- This part closes the back of a bench chiller and carries the mains inlet and three hose fittings.
- Datum: x to the right seen from the front, z up from the bench.
- It lies against two corner posts, flat out to x ±97.5, with M4 threads at x ±89, z 60, 220 and 380. More M4 threads: base at x ±50, z 29; tank shelf at x ±50, z 163.
- Top cover: its skirt laps outside down to z 402, and a lug 68 mm wide in its middle down to z 389, with M4 screws at x ±26, z 399. Spills must run off outside.
- Fittings at (0, 130), (46, 94) and (-30, 94): 17 mm hexagons, down to -20 °C, each on a plastic plate 60 × 34 mm inside, with M4 screws 22 mm to either side. They must not touch metal.
- Inlet at (54, 382): body 27.1 × 31.6 mm, M3 screws 20 mm to either side.
- Earth: the inlet's earth wire and the leads to the other metal parts end inside, on pressed-in M4 studs at (10, 368), (-32, 368), (-64, 368) and (48, 138). They need bare steel.
- Loads: 52 N from the shelf; hoses and plug pushed on by hand.
- Some warm air leaves here; keep fingers out.
- 1,000 a year.

Users push hoses and a mains plug against this panel, so it should feel firm. It is a flat plate without folds, and thickness alone makes it stiff: 1.9 mm steel is (1.9 / 1.2)³ ≈ 4 times as stiff as 1.2 mm. Laser cutting gives every opening in one pass; powder coating follows.

- **Outline.** At 193 mm wide, it stops 1 mm short of the posts' rounding. Its top is at z 407.5, so the cover's skirt laps it by 5.5 mm and a spill stays outside.
- **Cold fittings.** A 17 mm hexagon measures 19.6 mm over its corners. Windows of 27 mm leave 3.7 mm of air round it, and the plastic plates still cover them.
- **Air.** Fifteen slots of 30 × 4 mm stand in a low row and four more beside the upper fitting. A finger cannot enter them.
- **Cover screws.** Two 5.4 mm holes take pressed-in nuts, since the inside is out of reach when the cover goes on.
- **Earth.** Four 4 mm holes take the pressed-in studs. Powder coat insulates, so a circle of 12 mm round each stud must be masked on the inside, where an 8 mm serrated washer bites into the steel.

The model, in build123d:

```python
"""Rear panel."""

from build123d import *

WIDTH, DEPTH, HEIGHT, SIDES = 220, 465, 420, (-1, 1)
T, FRAME_T = 1.21, 1.9  # 18 and 14 gauge
BACK = DEPTH + FRAME_T  # outside of the rear panel
FOOT_H = 15
BOTTOM, FLOOR = FOOT_H - T, FOOT_H + FRAME_T
SKIRT = 12
LUG_Z = 399
EAVE = HEIGHT - SKIRT
POST_R = 12.5
PANEL_W = 160
RAIL_X = PANEL_W / 2 + T + FRAME_T  # outside of the shelf and the deck
SLOT_W = 4
SLOT_H = 30
SLOT_PITCH = 11
ROW_Z = 60.5
M3_CLEAR = 3.4
M4_CLEAR = 4.5
CLINCH_M4 = 5.4
INLET_HOLES = [(-20, 0), (20, 0)]
DECK_Z = 335
INLET_CUT = (27.5, 32)
LEDGE_LANE = 32
EARTH_HOLE = 4
SHELF_Z = 177
RETURN = (46, 404)
OVERFLOW = (-30, 404)
PLATE_HOLES = [(-22, 0), (22, 0)]
PORT_WINDOW = 27
PORT_Z = 94
OUTLET_Z = 130
X, Y, Z = Vector(1, 0, 0), Vector(0, 1, 0), Vector(0, 0, 1)


def seat(at, facing):
    return Plane(at, z_dir=facing).location


def pattern(place, points, z=0):
    return [place * Pos(x, y, z) for x, y in points]


INLET = Plane((54, BACK, 382), x_dir=-X, z_dir=Y).location
BONDS = [("Rear panel", (10, DEPTH, 368), -Y, {"inlet": Z}),
         ("Rear panel", (-32, DEPTH, 368), -Y, {"to deck": X, "to right": X + 2 * Z}),
         ("Rear panel", (-64, DEPTH, 368), -Y, {"to cover": 2 * X + Z, "to left": Z}),
         ("Rear panel", (48, DEPTH, 138), -Y, {"to base": X}),
         ("Base", (90, 440, FLOOR), Z, {"base": -X}),
         ("Deck", (RAIL_X, 125, DECK_Z - 16), X, {"deck": Z, "to compressor": -Z}),
         ("Deck", (30, LEDGE_LANE, DECK_Z), Z, {"to supply": -X, "to controls": X}),
         ("Control panel", (PANEL_W / 2 - T, 14, 341), -X, {"controls": Y}),
         ("Left panel", (-100, 415, EAVE), Z, {"left": Y}),
         ("Right panel", (100, 415, EAVE), Z, {"right": Y}),
         ("Top cover", (-55, 415, HEIGHT - T), -Z, {"cover": X})]
EARTHS = [seat(at, way) * Pos(0, 0, -FRAME_T if sheet in ("Rear panel", "Base", "Deck") else -T) for sheet, at, way, _ in BONDS[:-1]]
PORTS = [Plane((x, DEPTH, z), x_dir=-X, z_dir=Y).location for x, z in [(0, OUTLET_Z), (RETURN[0], PORT_Z), (OVERFLOW[0], PORT_Z)]]
POST_SCREWS = [seat((s * 89, BACK, z), Y) for s in SIDES for z in (60, 220, 380)]
SILL_SCREWS = [seat((s * 50, BACK, 29), Y) for s in SIDES]
SHELF_SCREWS = [seat((s * 50, BACK, SHELF_Z - 14), Y) for s in SIDES]
COVER_SCREWS = [seat((s * 26, BACK + T, LUG_Z), Y) for s in SIDES]
PORT_SCREWS = [place for port in PORTS for place in pattern(port, PLATE_HOLES, FRAME_T)]


def holes(d, places, reach=7):
    with Locations(*places):
        Cylinder(d / 2, 2 * reach, mode=Mode.SUBTRACT)


with BuildPart() as rear:
    with BuildSketch(Plane.XZ.offset(-DEPTH)):
        with Locations((0, BOTTOM)):
            RectangleRounded(WIDTH - 2 * POST_R - 2, EAVE - BOTTOM - 0.5, 3, align=(Align.CENTER, Align.MIN))
        vents = [(k * SLOT_PITCH, ROW_Z - 3) for k in range(-7, 8)] + [(k * SLOT_PITCH, OUTLET_Z + 3) for k in range(-7, -3)]
        with Locations(*vents):
            SlotOverall(SLOT_H, SLOT_W, rotation=90, mode=Mode.SUBTRACT)
    extrude(amount=-FRAME_T)
    with BuildSketch(INLET):
        RectangleRounded(*INLET_CUT, 2)  # IEC 60320 C14 with fuse
    extrude(amount=-FRAME_T, mode=Mode.SUBTRACT)
    holes(M4_CLEAR, POST_SCREWS + SILL_SCREWS + SHELF_SCREWS + PORT_SCREWS)
    holes(CLINCH_M4, COVER_SCREWS)
    holes(M3_CLEAR, pattern(INLET, INLET_HOLES))
    holes(PORT_WINDOW, PORTS)
    holes(EARTH_HOLE, EARTHS)

result = rear.part
```
